- Slides in a bush to stop a cylinder's yoke plate from turning; two per cylinder, 10,000 a year.
- Datum: the floor of its seat in the yoke. Distances run toward the cylinder.
- Yoke seat: 12.1 mm across, 2.5 deep. An M6 screw comes through and reaches 11 mm into the part.
- Bush: 12 mm bore, 15 long. It lies from 18 to 33 mm when retracted and from 43 to 58 mm when extended.
- Room: a 17 mm wide passage beyond the bush, closed at 82 mm when retracted, or 81 mm with the end buffer squeezed.
- A spanner must hold the part between 2.5 and 11.5 mm.
- Loads: 40 N sideways from torque. At worst, the tool's whole 196 N acts 54.5 mm ahead of the bush.
- No lubrication after assembly; damp workshop air.

Stiffness and a smooth, rust-free surface matter more here than strength. If one rod took the whole 196 N, its bending stress would be 10.7 N·m / 168 mm³ = 64 MPa. Free-machining 303 stainless carries that easily and turns quickly, and the running face is then ground to 11.96 mm.

At 78 mm long, the rod still reaches 20 mm past the bush when extended, so the full bush length always guides it. Retracted, it stops 4 mm short of the passage's end, or 3 mm with the buffer squeezed.

Two flats, 10 mm apart and 8 mm long, take the spanner. They start 3 mm from the yoke end, which leaves that end round in its seat. The M6 thread is 14 mm deep and keeps 2 mm of wall under the flats. The free end has a 20° nose, 2 mm long, to enter the bush without scraping its lining.

The model, in FreeCAD:

```python
"""Guide rod. Free end on z = 0."""

import math
import FreeCAD as App
import Part
from FreeCAD import Vector

EDGE = 0.3  # broken edges
SCREW_D = 6
SCREW_PITCH = 1
GUIDE_D = 12
ROD_PLAY = 0.04  # off the rods
NOSE_ANGLE = 20  # lead-in for the bush
GUIDE_L, GUIDE_NOSE_L = 78, 2
GUIDE_FLATS, GUIDE_FLATS_L, GUIDE_PILOT_L = 10, 8, 3  # a spanner fits behind the yoke; the end stays round
GUIDE_THREAD_L, GUIDE_DRILL_L = 14, 18  # M6, which leaves a 2 mm wall under the flats


def tan(degrees):
    return math.tan(math.radians(degrees))


def bore_cut(d, mouth_z, floor_z, point=0.0):
    """A hole from mouth_z down to floor_z, with a drill point of the given angle."""
    r = d / 2
    hole = Part.makeCylinder(r, mouth_z - floor_z, Vector(0, 0, floor_z))
    if point:
        point_l = r / tan(point / 2)
        hole = hole.fuse(Part.makeCone(0, r, point_l, Vector(0, 0, floor_z - point_l)))
    return hole


r = (GUIDE_D - ROD_PLAY) / 2
nose = Part.makeCone(r - GUIDE_NOSE_L * tan(NOSE_ANGLE), r, GUIDE_NOSE_L)
shank = Part.makeCylinder(r, GUIDE_L - EDGE - GUIDE_NOSE_L, Vector(0, 0, GUIDE_NOSE_L))
end = Part.makeCone(r, r - EDGE, EDGE, Vector(0, 0, GUIDE_L - EDGE))
rod = nose.multiFuse([shank, end]).removeSplitter()

flats_z = GUIDE_L - GUIDE_PILOT_L - GUIDE_FLATS_L
for y in (-GUIDE_FLATS / 2 - GUIDE_D, GUIDE_FLATS / 2):  # spanner flats
    rod = rod.cut(Part.makeBox(GUIDE_D, GUIDE_D, GUIDE_FLATS_L, Vector(-GUIDE_D / 2, y, flats_z)))

rod = rod.cut(bore_cut(SCREW_D, GUIDE_L, GUIDE_L - GUIDE_THREAD_L))
rod = rod.cut(bore_cut(SCREW_D - SCREW_PITCH, GUIDE_L, GUIDE_L - GUIDE_DRILL_L, point=140))

result = rod.removeSplitter()
Part.show(result)
```
